The pinion that drives a servo's output gear carries the highest tooth load in the train. The output gear has 32 teeth of module 0.5, 20°, shift -0.35, at 11 mm centres, for a ratio of 2.67:1. The pinion runs in grease on a fixed, hardened 2 mm pin (h5), between two faces 6.9 mm apart. Measured from the lower face, the output gear's teeth end at 3.95 mm.

A wheel 2 mm thick, hardened all over and 14.5 mm across, must be fixed to the pinion from 4.6 to 6.6 mm and passes it 0.7 N m at stall. The two tooth forces together push the pinion against its pin with about 330 N. Bores under 3 mm can't be ground here, and a running fit needs 0.03 mm of play. We make 30,000 servos a year.

The hardened wheel can't yield, so here the pinion has to. Its upper 2.2 mm is turned down to a toothed stub, left soft, that fits the wheel's socket size for size. It stands 0.2 mm proud, and a ring punch grooves its end and spreads the teeth 0.15 mm over the wheel.

The 12 working teeth are case-hardened 16MnCr5. They see 0.7 N m / 3 mm = 233 N, about 440 MPa on 3.55 mm of full face with a form factor of 0.3. A shift of +0.35 keeps them clear of undercut.

The part is turned, reamed and hobbed. The bore is reamed to 2.03 mm before hardening and takes no case, which gives the 0.03 mm of play. Staking doesn't squeeze the stub inward as a press fit would, so no more is added. Over 6.1 mm of plain bore, 330 N makes 27 MPa. The length of 6.7 mm leaves 0.1 mm at each end.

CAD program (CadQuery, mm):

```python
"""Pinion 3, drawn upside down: z = 0 is the upper end, at the stub, and the lower face that the brief measures from lies at z = 6.8.
As staked: a ring punch has grooved the end of the stub and spread its teeth over wheel 3."""

import math
import cadquery as cq

LEAD_IN = 0.3
SHIFT = 0.35
PRESSURE_ANGLE = 20
THINNING = 0.01
PINION_3 = (0.5, 12, SHIFT, THINNING)
WHEEL_3_W = 2
PINION_3_L = 6.7
STUB_3_L = 2.2
STAKE = 0.15
RUN = 0.03
BREAK = 0.15
CENTRE_PIN_D = 2
PINION_3_BORE = CENTRE_PIN_D + RUN


def polar(r, angle):
    return r * math.cos(angle), r * math.sin(angle)


def pitch_radius(gear):
    return gear[0] * gear[1] / 2


def tip_radius(gear):
    return pitch_radius(gear) + gear[0] * (1 + gear[2])


def root_radius(gear):
    return tip_radius(gear) - 2.25 * gear[0]


def half_tooth(gear, r):
    """Half the angle that an involute tooth takes at radius r."""
    module, count, shift, thinning = gear
    angle = math.radians(PRESSURE_ANGLE)
    at = math.acos(min(pitch_radius(gear) * math.cos(angle) / r, 1))
    return (math.pi / 2 + 2 * shift * math.tan(angle) - thinning / module) / count + math.tan(angle) - angle - math.tan(at) + at


def teeth(gear):
    """The outline of a spur gear, with a tooth on +x."""
    root, tip, step = root_radius(gear), tip_radius(gear), 2 * math.pi / gear[1]
    start = max(root, pitch_radius(gear) * math.cos(math.radians(PRESSURE_ANGLE)))
    middle = (start + tip) / 2

    def flank(k, side, r):
        return polar(r, k * step + side * half_tooth(gear, r))

    outline = cq.Workplane("XY").moveTo(*flank(0, -1, root))
    for k in range(gear[1]):
        if start > root:
            outline = outline.lineTo(*flank(k, -1, start))
        outline = (
            outline.threePointArc(flank(k, -1, middle), flank(k, -1, tip))
            .threePointArc(polar(tip, k * step), flank(k, 1, tip))
            .threePointArc(flank(k, 1, middle), flank(k, 1, start))
        )
        if start > root:
            outline = outline.lineTo(*flank(k, 1, root))
        outline = outline.threePointArc(polar(root, (k + 0.5) * step), flank(k + 1, -1, root))
    return outline.close()


def stub_radius(pinion):
    """A pinion's teeth are turned down this far where they key into its wheel."""
    return round(tip_radius(pinion) - 0.9 * pinion[0], 2)


def pinion_profile(pinion, length, stub_l):
    """(radius, z) along a pinion's blank, from the stub's end."""
    stub, tip = stub_radius(pinion), tip_radius(pinion)
    return [(stub - BREAK, 0), (stub, BREAK), (stub, stub_l), (tip, stub_l), (tip, length - LEAD_IN), (tip - LEAD_IN, length)]


def toothed(pinion, profile, bore_d):
    """A pinion with that outer profile; its bore has a lead-in at each end."""
    bore, length = bore_d / 2, profile[-1][1]
    blank = (
        cq.Workplane("XZ")
        .polyline([(bore, LEAD_IN), (bore + LEAD_IN, 0), *profile, (bore + LEAD_IN, length), (bore, length - LEAD_IN)])
        .close()
        .revolve(360, (0, 0, 0), (0, 1, 0))
    )
    return blank.intersect(teeth(pinion).extrude(length))


stub, root, proud = stub_radius(PINION_3), root_radius(PINION_3), STUB_3_L - WHEEL_3_W
head = [(root + 0.05, 0), (root + 0.25, STAKE), (root + 0.45, 0), (stub + STAKE / 2, 0), (stub + STAKE, proud), (stub, proud)]

result = toothed(PINION_3, head + pinion_profile(PINION_3, PINION_3_L, STUB_3_L)[2:], PINION_3_BORE)
```
